A coloured accent marks the middle joint on the back of a prosthetic little finger. It is the first thing to hit a table edge.

Datum: the joint's axis, with the finger straight and pointing forward.
- It is bonded to the link in front of the joint. That link's back is about 7.5 mm above the axis and 15 mm wide, and may be recessed for it by up to 0.75 mm.
- The link behind ends in a plane through the axis. Its own trim sends a tab 3.2 mm forward over the joint, 6.4 mm wide at the root and 3 mm at the tip; the tab must come free as the joint bends to 90°.
- The next trim's point begins 11.2 mm ahead.
- The round joint barrel, 3.5 mm in radius, stays visible.
- 100 a year.

Thin wings at the edge of a finger break off in a brittle material, so this trim is printed in PA12 and painted satin gold.

The plate runs from 0.15 to 10.4 mm ahead of the axis, ending in a blunt point 0.8 mm short of the next trim. Two wings follow the link's flanks down to 3.6 mm above the axis and leave the barrel in view.

Its thickness is 1.45 mm: 0.65 mm lies in the recess, where the edge also takes a sideways knock off the glue, and 0.8 mm stands proud. The rear edge has a notch, 3.35 mm deep and 7 mm wide at its mouth, which clears the neighbour's tab by 0.3 mm and is open to the rear, so the tab lifts out as the finger bends.

CAD program (CadQuery, mm):

```python
"""Little middle trim."""

import math
import cadquery as cq

PLAY = 0.3  # between printed faces that move
BARREL = 3.5
LENGTH, GIRTH = 21.5, 0.9
MIDDLE_ROWS = [(-0.2, 8.5, 8.1, 7.1), (0.25, 8.6, 8.4, 7.3), (0.65, 8.4, 8.3, 7.3), (1.25, 7.8, 7.5, 7)]
PLATE_PROUD, PLATE_SUNK, PLATE_TAB = 0.8, 0.65, (3.2, 3.2, 1.5)  # tab: length, half width at root and at tip
PLATE_REACH = 11.6


def running(steps):
    """The distance covered before each step and after the last."""
    run = [0]
    for step in steps:
        run.append(run[-1] + step)
    return run


def step_at(run, s):
    """The index of the step that holds distance s."""
    return min(sum(r <= s for r in run), len(run) - 1) - 1


def even(rows, count):
    """Rows at even steps, on curves that pass through the given ones and never overshoot them."""
    steps = [math.hypot(b[0] - a[0], max(abs(v - u) for u, v in zip(a[1:5], b[1:5]))) for a, b in zip(rows, rows[1:])]
    rates = [[(v - u) / h for u, v in zip(a, b)] for a, b, h in zip(rows, rows[1:], steps)]
    slopes = [rates[0], *([2 * p * q / (p + q) if p * q > 0 else 0 for p, q in zip(a, b)] for a, b in zip(rates, rates[1:])), rates[-1]]
    run, out = running(steps), []
    for i in range(count):
        s = i * run[-1] / (count - 1)
        k = step_at(run, s)
        t, h = (s - run[k]) / steps[k], steps[k]
        out.append([(1 + 2 * t) * (1 - t) ** 2 * a + t * (1 - t) ** 2 * h * p + t * t * (3 - 2 * t) * b + t * t * (t - 1) * h * q
                    for a, b, p, q in zip(rows[k], rows[k + 1], slopes[k], slopes[k + 1])])
    return out


def section(x, y0, y1, z0, z1, above, below, mid):
    """The outline across X: two half superellipses that meet at height mid."""
    y, half, edges, spans = (y0 + y1) / 2, (y1 - y0) / 2, [], 8
    for high, power in ((z1 - mid, above), (z0 - mid, below)):
        turns = [k * math.pi / 200 for k in range(201)]
        fine = [cq.Vector(x, y + half * math.copysign(abs(math.cos(t)) ** (2 / power), math.cos(t)), mid + high * round(math.sin(t), 9) ** (2 / power)) for t in turns]
        run = running((b - a).Length for a, b in zip(fine, fine[1:]))
        spots = [(step_at(run, s), s) for s in (run[-1] * k / spans for k in range(1, spans))]
        points = [fine[0], *(fine[i] + (fine[i + 1] - fine[i]) * ((s - run[i]) / (run[i + 1] - run[i])) for i, s in spots), fine[-1]]
        ends = [cq.Vector(0, 0, sign * math.copysign(run[-1] / spans, high)) for sign in (1, -1)]
        edges.append(cq.Edge.makeSpline(points, tangents=ends, parameters=list(range(spans + 1)), scale=False))
    return cq.Wire.assembleEdges(edges)


def body(rows, grow=0.0, count=7):
    """A smooth solid along X through rows (x, y0, y1, z0, z1, ...), larger all round by grow."""
    wires = [section(x, y0 - grow, y1 + grow, z0 - grow, z1 + grow, *rest) for x, y0, y1, z0, z1, *rest in even(rows, count)]
    return cq.Workplane(obj=cq.Solid.makeLoft(wires))


def segment_skin(grow=0.0):
    rows = [(t * LENGTH, -w * GIRTH, w * GIRTH, -down, up * GIRTH, 2.4, 2.1, (up * GIRTH - down) / 2 + 0.08 * w) for t, w, up, down in MIDDLE_ROWS]
    return body(rows, grow, 6)


def plate_zone():
    """The plan of a joint plate, drawn up from just over the barrel: a point along the segment, two wings, and a notch for the tab."""
    reach, (tab, wide, narrow) = PLATE_REACH * GIRTH, PLATE_TAB
    waist = 3.3 * GIRTH
    half = [(reach, 0.8), (reach - 1, 1.7), (0.6 * reach, waist), (3.3, 5.3 * GIRTH), (2, 6.8 * GIRTH), (2, 12)]
    half += [(0.15, 12), (0.15, wide + PLAY), (tab + PLAY, narrow + PLAY)]
    outline = half + [(x, -y) for x, y in reversed(half)]
    bottom = BARREL + 0.1
    return cq.Workplane("XY", origin=(0, 0, bottom)).polyline(outline).close().extrude(20 - bottom)


result = plate_zone().intersect(segment_skin(PLATE_PROUD)).cut(segment_skin(-PLATE_SUNK))
```
